- Holds the single front wheel of a robotic mower, which must swivel and follow by itself in either direction of travel.
- Measured from the vertical swivel axis and the ground, in mm:
  - stem: 8 in diameter, with a 12 mm head 2.4 high, fixed in this part and turning in the chassis
  - lowest face of the chassis bush, on which this part bears: 74 high
  - wheel: 60 in diameter, 27.2 wide over its hub, on a fixed 6 mm axle 30 high
  - the cutter's guard begins 58 behind the swivel axis
- Load: up to 30 N from the ground when the mower drives down a 35% slope, plus knocks.
- When the mower is lifted, the part drops 8 mm with its stem.
- Runs in wet grass and grit all season; 40,000 a year.

To follow by itself, the wheel must trail the swivel axis. I set the axle 18 mm back. The wheel's corner then sweeps a radius of √(48² + 13²) = 50 mm, which leaves 8 mm to the cutter's guard. At 30 N the trail bends the stem's seat with 30 × 18 = 540 N mm.

Glass-filled nylon takes that and the knocks, and one moulding replaces a bent and welded fork. The stem is pressed into a 7.94 mm bore over 11 mm. Bosses above and below the 3.5 mm crown give that length, and the upper one ends in the face that bears on the bush.

The cheeks are about 28 mm apart and 3.4 to 4.3 mm thick, thicker toward the crown. They narrow downward and end 22 mm above the ground, so little of them drags in the grass. Clippings pass through a gap of 5.5 mm between wheel and crown, which narrows to about 3 mm at the stem's head. One slide forms both axle holes in line, and two short ribs stiffen the crown toward the wheel.

The part in CadQuery (millimetres):

```python
"""Caster fork."""

import math
import cadquery as cq

FLOOR_Z = 75.5
CASTER_R = 30
TRAIL = 18
CROWN_Z = 69
BUSH_FLANGE = 1.5
FORK_X = (14, 18)

FORK_TOP, STEM_HEAD_Z = FLOOR_Z - BUSH_FLANGE, 63
CASTER_STEM_D = 8
CASTER_AXLE_D = 6

x0, x1 = FORK_X
ceiling_z = CROWN_Z - 3.5

# side profile in y and z, extruded along x
cheek = (
    cq.Workplane("YZ")
    .polyline([
        (-11, CROWN_Z),
        (TRAIL - 4, CASTER_R - 8),
        (TRAIL + 8, CASTER_R - 8),
        (TRAIL + 10, CROWN_Z),
    ])
    .close()
    .extrude(20, both=True)
    .edges("|X").edges("<Z").fillet(6)
)

# space for the wheel, open at the bottom
wheel_gap = (
    cq.Workplane("XY", origin=(0, 10, 15))
    .rect(2 * (x0 + 0.2), 60 + 2 * 0.2)
    .extrude(ceiling_z - 15, taper=0.6)
)

# bosses above and below the crown
top_boss = (
    cq.Workplane("XY", origin=(0, 0, CROWN_Z))
    .circle(15.6 / 2)
    .extrude(FORK_TOP - CROWN_Z, taper=1)
)
lower_boss = (
    cq.Workplane("XY", origin=(0, 0, ceiling_z))
    .circle(15 / 2)
    .extrude(STEM_HEAD_Z - ceiling_z, taper=1)
)

# ribs on the crown, from (4, 5) to (11, TRAIL + 8)
run_x, run_y = 11 - 4, TRAIL + 8 - 5
rib = (
    cq.Workplane("XY", origin=(4 + run_x / 2, 5 + run_y / 2, CROWN_Z))
    .transformed(rotate=(0, 0, math.degrees(math.atan2(run_y, run_x))))
    .rect(math.hypot(run_x, run_y), 2.4)
    .extrude(4, taper=0.6)
)

stem_hole = (
    cq.Workplane("XY", origin=(0, 0, STEM_HEAD_Z))
    .circle((CASTER_STEM_D - 0.06) / 2)
    .extrude(FORK_TOP - STEM_HEAD_Z)
)
axle_hole = (
    cq.Workplane("YZ")
    .center(TRAIL, CASTER_R)
    .circle((CASTER_AXLE_D + 0.1) / 2)
    .extrude(20, both=True)
)

result = (
    cq.Workplane("XY", origin=(0, (TRAIL + 11 - 12) / 2, CROWN_Z))
    .rect(2 * x1, TRAIL + 11 + 12)
    .extrude(15 - CROWN_Z, taper=0.6)
    .intersect(cheek)
    .cut(wheel_gap)
    .union(top_boss)
    .union(lower_boss)
    .union(rib)
    .union(rib.mirror("YZ"))
    .cut(stem_hole)
    .cut(axle_hole)
)
```
